A toy robot's face is a dark window that hides two lamps until they light, and about a quarter of their light should come through. The window in the 1.8 mm helmet shell is about 39 mm wide and 45 mm high, follows the helmet's curve, and narrows toward the front by 0.7 degrees a side; measured from its lower edge on the centre line, the lamps lie 20 mm up and 10 mm to each side, and their diffuser stands 10 mm behind the helmet's outer skin. Children will push on the face with their thumbs, it mustn't come out forwards, and 60,000 are needed a year.

Thumb pressure and see-through colour point to polycarbonate, dyed smoke so that it passes a quarter of the light, and moulded in a polished tool.

The pane enters from inside the helmet. Its outline is the window's less 0.05 mm for cement, with the same taper. That taper alone wouldn't keep it in: at 0.7 degrees it closes the 0.05 mm only after 4 mm of travel, more than the pane's thickness. Its face lies 0.1 mm under the helmet's skin and follows the same curve.

It is 3.6 mm thick, which fills the 1.8 mm shell and leaves as much again behind it. From that rear layer a flange about 11 mm high reaches about 1.5 mm past the window on each side and bears on the inside of the shell, so the pane can't be pulled out forwards. The gate sits on this flange, where no one sees its mark.

In the middle, over 6 mm remains to the diffuser. The upper and lower edges are trimmed blunt at the back.

CAD program (CadQuery, mm):

```python
"""Visor, drawn where it sits in the robot: x = 0 is the centre line, the face looks toward -y, and z is up.
The window's lower edge lies at about z = 229.5, and the helmet's outer skin midway between the lamps at about y = -33."""

import math
import cadquery as cq

WALL = 1.8
DRAFT = 1
RIB_DRAFT = 0.7
SKIN_DRAFT = 2
GLUE = 0.05  # bond line of cemented trim
HEAD = ((0, 225.3, 280, 33), (10, 225.6, 278.7, 31.5), (19, 226.8, 274.8, 27), (25, 229, 269.5, 21.5), (29.5, 232.5, 263, 15.5))
VISOR = ((10, 229.3, 40), (18.9, 230.6, 1.5), (19.7, 250, 80), (19, 271, 1.5), (10, 274.6, 25))
VISOR_FLANGE = (21.3, 240.5, 252.5, -20.3)
VISOR_BLUNTING = ((-13.6, 260, 280), (-20.6, 220, 240))  # of its upper and lower edge: y in the middle, from and to z
Z = cq.Vector(0, 0, 1)


def slope(degrees):
    return math.tan(math.radians(degrees))


def flipped(corners):
    return [(-p[0], *p[1:]) for p in corners]


def both_sides(half):
    """An outline that is symmetric about u = 0, from the corners of its one half."""
    return [*half, *flipped(half[::-1])]


def rect(u0, u1, v0, v1, radius):
    return [(u0, v0, radius), (u1, v0, radius), (u1, v1, radius), (u0, v1, radius)]


def outline(corners, y, grow=0):
    """A closed wire through counterclockwise corners (x, z, radius), moved outward by grow."""
    points = [cq.Vector(u, v) for u, v, _ in corners]
    ways = [(b - a).normalized() for a, b in zip(points, points[1:] + points[:1])]
    wire = cq.Workplane("XZ", origin=(0, y, 0))
    for k, (point, corner) in enumerate(zip(points, corners)):
        come, go = ways[k - 1], ways[k]
        turn = come.getAngle(go)
        out = (come + go).normalized().cross(Z)
        point = point + out * (grow / math.cos(turn / 2))
        radius = corner[2] + grow
        run, sag = radius * math.tan(turn / 2), radius * (1 / math.cos(turn / 2) - 1)
        start, middle, end = ((p.x, p.y) for p in (point - come * run, point - out * sag, point + go * run))
        wire = wire.lineTo(*start) if k else wire.moveTo(*start)
        wire = wire.threePointArc(middle, end)
    return wire.close().val()


def prism(corners, start, end, grow=0, draft=DRAFT):
    """An outline drawn from start to end along y; it narrows toward end by its draft."""
    sections = [outline(corners, start, grow), outline(corners, end, grow - slope(draft) * abs(end - start))]
    return cq.Workplane(obj=cq.Solid.makeLoft(sections, True))


def running(steps):
    """The distance covered before the first step and after each one."""
    marks = [0]
    for step in steps:
        marks.append(marks[-1] + step)
    return marks


def reached(marks, value):
    """How many of the rising marks lie at or below this value."""
    return sum(mark <= value for mark in marks)


def fair(rows, count=240):
    """Rows at close steps, on curves that pass through the given ones and never overshoot them."""
    steps = [math.hypot(b[0] - a[0], max(abs(v - u) for u, v in zip(a[1:4], b[1:4]))) for a, b in zip(rows, rows[1:])]
    rates = [[(v - u) / h for u, v in zip(a, b)] for a, b, h in zip(rows, rows[1:], steps)]
    slopes = [rates[0], *([2 * p * q / (p + q) if p * q > 0 else 0 for p, q in zip(a, b)] for a, b in zip(rates, rates[1:])), rates[-1]]
    marks, out = running(steps), []
    for i in range(count + 1):
        k = min(reached(marks, marks[-1] * i / count), len(steps)) - 1
        t, h = (marks[-1] * i / count - marks[k]) / steps[k], steps[k]
        out.append([(1 + 2 * t) * (1 - t) ** 2 * a + t * (1 - t) ** 2 * h * p + t * t * (3 - 2 * t) * b + t * t * (t - 1) * h * q
                    for a, b, p, q in zip(rows[k], rows[k + 1], slopes[k], slopes[k + 1])])
    return out


def between(rows, column, value):
    """The row at which a rising column has this value."""
    k = min(max(reached([r[column] for r in rows], value), 1), len(rows) - 1)
    t = min(max((value - rows[k - 1][column]) / (rows[k][column] - rows[k - 1][column]), 0), 1)
    return [a + (b - a) * t for a, b in zip(rows[k - 1], rows[k])]


def stations(rows, inset):
    """Evenly spaced rows of the surface that lies inset under the given one."""
    fine, sunk = fair(rows), []
    first, last = fine[0][0], fine[-1][0]
    for row in fine:
        s = first + inset + (row[0] - first) * (last - first - 2 * inset) / (last - first)
        near = [(r, math.sqrt(inset ** 2 - (r[0] - s) ** 2)) for r in fine if abs(r[0] - s) < inset] + [(between(fine, 0, s), inset)]
        sunk.append([s, max(r[1] + d for r, d in near), min(r[2] - d for r, d in near), min(r[3] - d for r, d in near), *between(fine, 0, s)[4:]])
    run = running(math.hypot(b[0] - a[0], max(abs(v - u) for u, v in zip(a[1:4], b[1:4]))) for a, b in zip(sunk, sunk[1:]))
    marked, count = [[m, *r] for m, r in zip(run, sunk)], max(36, round(run[-1] / 1.2))
    table = [between(marked, 0, run[-1] * i / (count - 1))[1:] for i in range(count)]
    for _ in range(3):
        table[1:-1] = [[(u + 2 * v + w) / 4 for u, v, w in zip(*three)] for three in zip(table, table[1:], table[2:])]
    return table


def hull(rows, inset=0, draft=SKIN_DRAFT):
    """The front half of a sculpted body, from its parting plane outward, or the surface inset under it.
    A row is (along, across from, across to, depth, fullness of the two corners, crest):
    fullness 2 is an ellipse and 6 nearly square; crest is the share of the width at which it is deepest."""
    table = stations(rows, inset)
    count = len(table)
    lean, grid = slope(draft), []
    for k, (s, a0, a1, depth, n0, n1, crest) in enumerate(table):
        top, tilt, quarters = a0 + (a1 - a0) * crest, lean * (1 - 2 * k / (count - 1)), []
        for rim, power in ((a0, n0), (a1, n1)):
            turns = [(i / 60) ** 2 * (3 - i / 30) * math.pi / 2 for i in range(61)]
            rises = [(math.sin(t) ** (2 / power) * depth, abs(math.cos(t)) ** (2 / power)) for t in turns]
            fine = [(top + (rim - top - math.copysign(min(lean * b, abs(rim - top) / 2), rim - top)) * f, b) for b, f in rises]
            stretch = max(1, abs(rim - top) / (2.5 * depth))  # keeps enough points on the rim of a shallow body
            run = running(math.hypot(q[0] - p[0], stretch * (q[1] - p[1])) for p, q in zip(fine, fine[1:]))
            quarters.append([between([[m, *p] for m, p in zip(run, fine)], 0, run[-1] * i / 16)[1:] for i in range(17)])
        grid.append([cq.Vector(s + tilt * b, -b, a) for a, b in quarters[0] + quarters[1][-2::-1]])
    skin = cq.Face.makeSplineApprox(grid, tol=0.04, minDeg=3, maxDeg=3)
    edges = sorted(skin.Edges(), key=lambda e: e.BoundingBox().ylen)
    chords = [cq.Edge.makeLine(e.startPoint(), e.endPoint()) for e in edges[2:]]
    loops = [[*edges[:2], *chords], *([e, c] for e, c in zip(edges[2:], chords))]
    caps = [cq.Face.makeFromWires(cq.Wire.assembleEdges(loop)) for loop in loops]
    return cq.Workplane(obj=cq.Solid.makeSolid(cq.Shell.makeShell([skin, *caps])).fix())


def helmet_body(inset=0):
    rows = [(*row, 2.9, 2, 0.4) for row in HEAD]
    return hull([*flipped(rows[:0:-1]), *rows], inset)


def visor_opening(grow=0):
    return prism(both_sides(VISOR), -4, -40, grow, RIB_DRAFT)


def visor_flange():
    width, bottom, top, back = VISOR_FLANGE
    front = cq.Workplane("XY").box(60, back + 40, 40, centered=False).translate((-30, -40, 230))
    return prism(rect(-width, width, bottom, top, 1), -4, -40).intersect(front)


def make_visor():
    visor = helmet_body(0.1).intersect(visor_opening(-GLUE))
    visor = visor.union(helmet_body(WALL + 2 * GLUE).intersect(visor_flange()))
    visor = visor.cut(helmet_body(WALL + 1.9))
    for y, z0, z1 in VISOR_BLUNTING:
        points = [(0, y), *both_sides([(10, y + 1), (22, y + 4.8), (22, 0)])]
        visor = visor.cut(cq.Workplane("XY", origin=(0, 0, z0)).polyline(points).close().extrude(z1 - z0))
    return visor


result = make_visor()
```
